This plate is the load surface and backbone of a small indoor robot; we need 200 a year. Datum: plate centre, front toward -y, mm.

- Carries 133 N, partly through posts that need 10 mm holes on a 254 mm square. Customers drill it by hand.
- Underneath, two drives: M5 screws at x = ±57 and ±85, 4 mm dowels at x = ±70, all at y = -33 and -93. Leads rise at (±83, -63) through grommets for an 11 mm hole.
- Caster: four M5, 54 x 25 about (0, 111). All M5 are tightened to 2.5 N m under 10 mm washers.
- Eight sensors on top: (0, ±130) and (±130, -65) face straight out, (±61, -123) and (±119, 56) out at 45 degrees. Each has two M3 screws 16.5 apart, across its heading, and a 6 mm plug passing down between them.
- Three sensors below at (0, -105), (±90, -114), same screws, spaced in x. The middle one's foot covers the cable exit at (0, -130).
- Tyres turn 7 mm below, out to x = ±151.5.
- Room: 320 mm square.

Hand drilling points to plastic. I choose 6 mm ABS sheet, routed, since 200 a year won't pay for a moulding tool. At 305 mm square it just covers the tyres and weighs about 0.59 kg.

An M5 at 2.5 N m clamps with about 2,500 N, or 45 MPa under its washer, which would crush ABS. The twelve M5 positions are therefore 7.9 mm holes, a press fit for 8 mm steel sleeves that take the clamp. The dowel holes are blind, 4.5 mm deep, and also a press fit.

The upper sensors' screws enter from below, where the tyres pass, so their holes are countersunk on the underside. A 7.3 mm hole between each pair passes the plug. At the front, the lower sensor's foot blocks that exit, so a channel 3 mm wide and 2.5 mm deep leads the wires out sideways and leaves 3.5 mm of plate. All blind work and countersinks are on the underside, so one setup does everything.

The part in OpenSCAD (millimetres):

```openscad
// Deck. z = 0 is the underside.

$fn = 96;
eps = 0.01;

DECK = 305;
DECK_T = 6;
POST_PITCH = 254;
POST_HOLE = 10;
AXLE_Y = -63;
DRIVE_SCREW_X = [57, 85];
DRIVE_SCREW_PITCH = 60;
SLEEVE_D = 8;
PLASTIC_PRESS = 0.1;
PIN_D = 4;
PIN_IN = 4.5;
PIN_X = 70;
PIN_PRESS = 0.05;
LEAD_X = 83;
GROMMET_HOLE = 11;
// way for the front ranger's cable
CHANNEL_L = 36;
CHANNEL_W = 3;
CHANNEL_DEEP = 2.5;
CHANNEL_ANGLE = 50;
CLEAR = 3.4;  // clearance holes, M3
CSK_D = 6.8;
RANGER_SCREW_PITCH = 16.5;
DECK_CABLE_HOLE = 7.3;
RANGER_RING = 130;
UPRIGHTS = [  // x, y, heading: front, rear, then each side from front to rear
    [0, -RANGER_RING, 180],
    [0, RANGER_RING, 0],
    for (s = [1, -1], u = [[61, -123, 135], [RANGER_RING, -65, 90], [119, 56, 45]])
        [s * u[0], u[1], -s * u[2]]
];
FLOOR_RANGERS = [[0, -105], [90, -114], [-90, -114]];
CASTER_Y = 111;
CASTER_HOLES = [54, 25];
DRIVE_SCREWS = [for (x = DRIVE_SCREW_X, s = [1, -1], t = [-1, 1])
    [s * x, AXLE_Y + t * DRIVE_SCREW_PITCH / 2]];
DOWELS = [for (s = [1, -1], t = [-1, 1])
    [s * PIN_X, AXLE_Y + t * DRIVE_SCREW_PITCH / 2]];
CASTER_SCREWS = [for (s = [1, -1], t = [-1, 1])
    [s * CASTER_HOLES[0] / 2, CASTER_Y + t * CASTER_HOLES[1] / 2]];
UPRIGHT_SCREWS = [for (u = UPRIGHTS, s = [1, -1])
    [u[0] + s * RANGER_SCREW_PITCH / 2 * cos(u[2]),
     u[1] + s * RANGER_SCREW_PITCH / 2 * sin(u[2])]];
FLOOR_SCREWS = [for (p = FLOOR_RANGERS, s = [1, -1])
    [p[0] + s * RANGER_SCREW_PITCH / 2, p[1]]];

module holes(points, d, depth = DECK_T + eps) {
    for (p = points)
        translate([p[0], p[1], -eps])
            cylinder(h = depth + eps, d = d);
}

module countersinks(points) {
    for (p = points)
        translate([p[0], p[1], -eps])
            cylinder(h = CSK_D / 2 + eps, r1 = CSK_D / 2 + eps, r2 = 0);
}

module channel() {
    translate([UPRIGHTS[0][0], UPRIGHTS[0][1], -eps])
        rotate(CHANNEL_ANGLE)
            linear_extrude(CHANNEL_DEEP + eps)
                hull()
                    for (x = [0, CHANNEL_L])
                        translate([x, 0])
                            circle(d = CHANNEL_W);
}

module deck() {
    difference() {
        translate([-DECK / 2, -DECK / 2, 0])
            cube([DECK, DECK, DECK_T]);
        holes([for (x = [-1, 1], y = [-1, 1]) [x, y] * POST_PITCH / 2], POST_HOLE);
        holes(concat(DRIVE_SCREWS, CASTER_SCREWS), SLEEVE_D - PLASTIC_PRESS);
        holes(DOWELS, PIN_D - PIN_PRESS, PIN_IN);
        holes([[LEAD_X, AXLE_Y], [-LEAD_X, AXLE_Y]], GROMMET_HOLE);
        holes(UPRIGHTS, DECK_CABLE_HOLE);
        holes(FLOOR_SCREWS, CLEAR);
        holes(UPRIGHT_SCREWS, CLEAR);
        countersinks(UPRIGHT_SCREWS);  // heads flush over the tyres
        channel();
    }
}

deck();
```
